Design the port propeller of an underwater vehicle that does 3.1 m/s. It turns at 3,000 rpm on 2 N m, counter-clockwise seen from astern when driving ahead, and its thrust reaches 150 N. Distances run aft from the motor housing's end. The duct around it narrows from 127.8 mm inside at 20 mm to 113 mm at 83 mm. Bonded into the hub are a magnet ring, 42 mm outside, from 19 to 49 mm; a bearing ring of the same diameter from 15 to 19 mm; and a bush with a 15.8 mm body, whose 24 mm flange lies from 56.2 to 58.2 mm. A thrust ring of 16 x 30 mm is bonded on the aft face at 70.3 mm. The hub turns round a fixed can, 30 mm across, that ends at 56 mm. Sea water must lubricate the bearings. The need is 300 a year.

At 300 a year of one hand, a mould for twisted blades doesn't pay. The propeller is sintered in PA12 with its axis upright, and PA12 doesn't corrode.

Four left-handed blades sweep 117.3 mm, with about 2.4 mm left to the duct at the tightest point. The pitch is 120 mm, 6 m/s at 50 turns a second, which leaves slip for thrust at 3.1 m/s.

Each blade takes 150 / 4 = 37.5 N, acting about 16 mm outside the hub. Near the hub the section is roughly 28 x 4.4 mm, so bending stress is about 11 MPa, low for PA12. The blades thin to 2 mm at the tip.

The hub is 50 mm across and leaves 3.9 mm of wall round the magnet ring. Bores of 42.2 and 16 mm give the glue 0.1 mm a side. Sintering alone can stray by 0.3 mm on such a bore, more than the whole gap, so both are sintered 1 mm small and turned to size in one clamping. Between them a 33 mm bore clears the can. Four radial 3 mm holes there sling water out, which draws fresh water through the bearings. The tail tapers to the thrust ring's 30 mm.

The part in FreeCAD (millimetres):

```python
"""Port propeller. z runs forward from the motor housing's aft end, so distances aft of it are negative."""

import math

import FreeCAD as App
import Part
from FreeCAD import Vector

BOND_GAP = 0.2


def cos(degrees):
    return math.cos(math.radians(degrees))


def sin(degrees):
    return math.sin(math.radians(degrees))


def polar(radius, degrees):
    return radius * cos(degrees), radius * sin(degrees)


def half_section(corners):
    """A turned piece's half section through (diameter, z) corners; a third entry rounds that corner."""
    points = [Vector(d / 2, 0, z) for d, z, *_ in corners]
    edges = []
    last = points[-1]
    for i, (d, z, *rounding) in enumerate(corners):
        corner = points[i]
        if rounding:
            size = rounding[0]
            back = (points[i - 1] - corner).normalize()
            onward = (points[(i + 1) % len(points)] - corner).normalize()
            half_angle = back.getAngle(onward) / 2
            setback = size / math.tan(half_angle)
            start = corner + back * setback
            end = corner + onward * setback
            middle = corner + (back + onward).normalize() * (size / math.sin(half_angle) - size)
            edges.append(Part.LineSegment(last, start).toShape())
            edges.append(Part.Arc(start, middle, end).toShape())
            last = end
        else:
            edges.append(Part.LineSegment(last, corner).toShape())
            last = corner
    return Part.Face(Part.Wire(edges))


def turned(corners):
    return half_section(corners).revolve(Vector(0, 0, 0), Vector(0, 0, 1), 360)


CAN_D = 30
CAN_END = -56
STUB_END = -72
DIAGONALS = (45, 135, 225, 315)
PROP_D, PROP_PITCH, PROP_Z, HUB_D, HUB_FORE, MAGNET_D, MAGNET_Z = 116, 120, -42, 50, -15, 42, (-49, -19)


def blade(rows, pitch, hand):
    """A blade along x through rows of (radius, chord, thickness)."""
    sections = []
    for r, chord, thickness in rows:
        angle = hand * math.degrees(math.atan2(pitch, 2 * math.pi * r))
        center = Vector(r, 0, 0)
        ellipse = Part.Ellipse(center + Vector(0, *polar(chord / 2, angle)),
                               center + Vector(0, *polar(thickness / 2, angle + 90)),
                               center)
        sections.append(Part.Wire([ellipse.toShape()]))
    return Part.makeLoft(sections, True, False, False, 8)


PROP_BLADE = ((21.5, 25, 4.6), (32, 35, 4), (42, 42, 3.2), (51, 38, 2.6), (PROP_D / 2, 18, 2))
BUSH_D, BUSH_FLANGE_Z = 16, CAN_END - 2.2
THRUST_RING = (BUSH_D, 30, 1.5)
HUB_AFT = STUB_END + 0.2 + THRUST_RING[2]
SLING_D, SLING_Z = 3, -54  # holes that pump water over the can and through the bearings

hub = turned([(0, HUB_FORE), (HUB_D, HUB_FORE, 1.5), (HUB_D, CAN_END - 1, 16), (THRUST_RING[1], HUB_AFT), (0, HUB_AFT)])

first_blade = blade(PROP_BLADE, PROP_PITCH, -1).translated(Vector(0, 0, PROP_Z))
blades = [first_blade.rotated(Vector(0, 0, 0), Vector(0, 0, 1), a) for a in (0, 90, 180, 270)]
prop = hub.fuse(blades)

bore = turned([(0, HUB_FORE), (MAGNET_D + BOND_GAP, HUB_FORE), (MAGNET_D + BOND_GAP, MAGNET_Z[0]), (CAN_D + 3, MAGNET_Z[0]), (CAN_D + 3, BUSH_FLANGE_Z),
               (BUSH_D, BUSH_FLANGE_Z), (BUSH_D, STUB_END), (0, STUB_END)])
prop = prop.cut(bore)

for a in DIAGONALS:
    prop = prop.cut(Part.makeCylinder(SLING_D / 2, HUB_D / 2 + 1, Vector(0, 0, SLING_Z), Vector(*polar(1, a), 0)))

result = prop
Part.show(result)
```
